The suspension arms of a lifting AGV rock on 25 mm steel pins. Each pin must be kept from sliding out and from turning, and must come out again for service. Design the piece that does this.

Sizes are from the pin's axis and from the face of the plate that the pin passes through:

- The pin sticks out 12 mm. A slot is milled across one side of it, 5.36 mm wide, starting 0.1 mm inside the plate's face. Its floor is 8 mm from the axis.
- The plate has two M6 threads, 40 mm apart, on a line 20 mm from the axis on the slot's side.
- A skidding tyre can pull the pin's end back through the plate with 2 kN.
- Indoor use, some damp from floor cleaning.
- Three per machine, 600 a year.

A flat bar that slides into the slot does both jobs. I cut it by laser from 4.76 mm S235, which leaves 0.6 mm of end play in the slot, and have it zinc plated against the damp.

With its holes centred on the screws, its long edge stands 8.1 mm from the axis, 0.1 mm off the slot's floor, so the pin can turn by 0.6° each way. The holes' 0.3 mm of slack can raise that to 2.4°, so push the keeper against the slot's floor while you tighten its screws. It reaches 4.4 mm into the pin. The slot's wall bears on about 58 mm² of it, so 2 kN gives 35 MPa. That pull presses the keeper onto the plate and not against its screws.

The piece is 58 x 24 mm with 3 mm corners, and two 6.6 mm holes take M6 screws. Undo those and it slides out sideways, with no hammering on the pin.

The part in CadQuery (millimetres):

```python
"""Keeper."""

import cadquery as cq

WAIST_T = 4.76
CLEAR = {3: 3.4, 4: 4.5, 5: 5.5, 6: 6.6, 8: 9, 10: 11, 12: 13.5}
KEEPER_SCREWS, KEEPER_FLAT = [(-20, 20), (20, 20)], 8


result = (
    cq.Workplane("XY")
    .center(0, KEEPER_FLAT + 12.1)
    .rect(58, 24)
    .extrude(WAIST_T)
    .edges("|Z")
    .fillet(3)
    .faces(">Z")
    .workplane(origin=(0, 0, 0))
    .pushPoints(KEEPER_SCREWS)
    .hole(CLEAR[6])
)
```
